This piece closes the front end of a treadmill's welded steel base. Heights are from the floor, widths from the machine's middle.

- Joins the ends of two steel tubes, 50 wide and 60 high, centred at ±395 mm, from 20 to 80 mm up. Both end in one plane.
- A folded sheet cover sits over it: underside at 150 mm, inner sides at ±664 mm, inner bend radius 4 mm. The cover reaches 6 mm in front of the tube ends; stay within that, and clear of its sides.
- Stay at least 10 mm off the floor.
- Two M8 socket screws, 600 mm behind at ±395 mm and 106 mm up, are set with a long straight key from outside.
- A removable wheelchair ramp is held by two M6 screws at ±440 mm, 50 mm up. The ramp stands on the floor; the screws only keep it in place.
- 30 a year.

The piece is welded to mild steel tubes and carries little, so it is a flat S235 plate, laser-cut with all its holes in one go. At 4 mm it stays 2 mm behind the cover's front edge and still gives an M6 screw four threads. The ramp's holes lie 20 mm outside the tubes, so the screw tips have free space behind and the plate itself can be tapped, with no nuts.

It is 1,324 mm long, which leaves 2 mm to the cover at each end for weld distortion. It runs from 15 mm off the floor up to the cover's underside, 135 mm in all, and its 5 mm corners clear the cover's bends. Two 18 mm holes at 106 mm let the long key through with room to find the screw heads. The straight outer edges are broken by 0.3 mm, because hands meet them when the ramp is fitted.

The part in CadQuery (millimetres):

```python
"""Front plate. Its origin is the middle of its lower rear edge: 15 mm above the floor, in the plane of the tube ends. The front faces -Y."""

import cadquery as cq

EDGE_BREAK = 0.3  # on open cut edges of pieces that are too large to tumble
RAIL = (50, 60, 4)
APRON_BEAM = (50, 70, 3)
FRAME_Z = 20
RAIL_X = 395
RAIL_TOP, RAIL_OUT = FRAME_Z + RAIL[1], RAIL_X + RAIL[0] / 2
ROLLER_Z = 106
BASE_HALF = 668
SKIRT_Z = 15
APRON_T, APRON_Z = 4, RAIL_TOP + APRON_BEAM[1]
FRONT_PLATE_ROOM = 2  # at each end, to the cover's folded sides
RAMP_SCREW_D = 6
RAMP_SCREW_X, RAMP_SCREW_Z = RAIL_OUT + 20, 50
KEY_WAY_D = 18


def both(value):
    return -value, value


width = 2 * (BASE_HALF - APRON_T - FRONT_PLATE_ROOM)
height = APRON_Z - SKIRT_Z

plate = (
    cq.Workplane("XZ")
    .center(0, height / 2)
    .rect(width, height)
    .extrude(APRON_T)
    .edges("|Y")
    .fillet(5)
    .faces("<Y or >Y")
    .edges()
    .chamfer(EDGE_BREAK)
)

# a long key sets the belt's tracking from here
plate = (
    plate.faces("<Y")
    .workplane(origin=(0, 0, 0))
    .pushPoints([(x, ROLLER_Z - SKIRT_Z) for x in both(RAIL_X)])
    .hole(KEY_WAY_D)
)

# Tapped holes for the ramp's screws
plate = (
    plate.faces("<Y")
    .workplane(origin=(0, 0, 0))
    .pushPoints([(x, RAMP_SCREW_Z - SKIRT_Z) for x in both(RAMP_SCREW_X)])
    .hole(RAMP_SCREW_D)
)

result = plate
```
